Where a 4 mm round cable enters a wet robot's gear case or head, a rubber sleeve is squeezed onto it. This part does the squeezing.

- The sleeve is 4 inside, 7.2 outside and 3.5 long. It must be pressed to 2.8.
- It lies at the bottom of a hole 6.8 deep. The upper 4.5 is threaded M8 x 0.75; the core is 7.25 wide.
- The cable is already in place when the sleeve is tightened, so no tool can cover the middle.
- Around one hole there is only a recess 10 wide and 5 deep.
- It must come out again after years in sewage. The gear case is aluminium, the head bronze.
- 80 a year.

The cable runs through the middle, so this is a hollow screw: M8 x 0.75 outside and 4.3 inside, 0.15 mm clear of the cable all round. Free-cutting 303 stainless turns easily from bar and is far less likely than plain steel to rust into its thread. In the gear case, though, the wet aluminium corrodes against stainless steel and can seize the screw, so its thread is coated with waterproof grease before it goes in.

A spanner wouldn't fit into a 10 mm recess. Instead the end has a slot, 1.6 wide and 1.5 deep, for a split key that passes round the cable.

The nose is 7 mm in diameter for the first 0.5 mm, then tapers to the thread. It fits the 7.25 core and covers nearly the whole face of the rubber, so little can creep past.

With the sleeve at 2.8 the nose stands 4.0 below the surface. A length of 6.5 then leaves 2.5 outside, so the slot stays in reach, and about 3 mm of full thread carries the load.

But a sleeve 3.5 long won't go down to 2.8. Rubber keeps its volume: the sleeve has 98.5 mm³, and at 2.8 the room round the cable is only 80.4 mm³, so the screw goes stiff at about 3.4 and then forces rubber out along the cable. So the sleeve's designer is asked to have it cut to 3.0 before it is fitted. That leaves 84.4 mm³, and the last 4 mm³ press into the thread's grooves and the cable's soft jacket, which makes the seal.

The model, in build123d:

```python
"""Packing screw."""

from build123d import *

PACKING = (4, 7.2, 3)  # the rubber sleeve as fitted, cut down from 3.5
PACKING_THREAD = (8, 0.75)
PACKING_SCREW_L = 6.5


def chamfered(corners):
    """The points of an outline whose corners are (a, b) or (a, b, chamfer)."""
    points = []
    for k, corner in enumerate(corners):
        here = Vector(corner[:2])
        if len(corner) == 2:
            points.append(here)
        else:
            points += [here + (Vector(other[:2]) - here).normalized() * corner[2] for other in (corners[k - 1], corners[(k + 1) % len(corners)])]
    return [(p.X, p.Y) for p in points]


def outline(*corners, mode=Mode.ADD):
    Polygon(*chamfered(corners), align=None, mode=mode)


def half_section(corners):
    with BuildSketch(Plane.XZ) as section:
        outline(*[(c[0] / 2, *c[1:]) for c in corners])
    return section.sketch


def turned(*corners, mode=Mode.ADD):
    """Revolves an outline of (diameter, z) or (diameter, z, chamfer) about z."""
    revolve(half_section(corners), Axis.Z, mode=mode)


def block(x0, x1, y0, y1, z0, z1, mode=Mode.ADD):
    with Locations((x0, y0, z0)):
        Box(x1 - x0, y1 - y0, z1 - z0, align=Align.MIN, mode=mode)


(d, pitch), bore, end = PACKING_THREAD, PACKING[0] + 0.3, PACKING_SCREW_L
with BuildPart() as screw:  # M8 x 0.75, slotted for a split key; its thread goes in with waterproof grease
    turned((bore, 0), (d - 1, 0), (d - 1, 0.5), (d, 1), (d, end, 0.5), (bore, end, 0.5))
    block(-d, d, -0.8, 0.8, end - 1.5, end, Mode.SUBTRACT)

result = screw.part
```
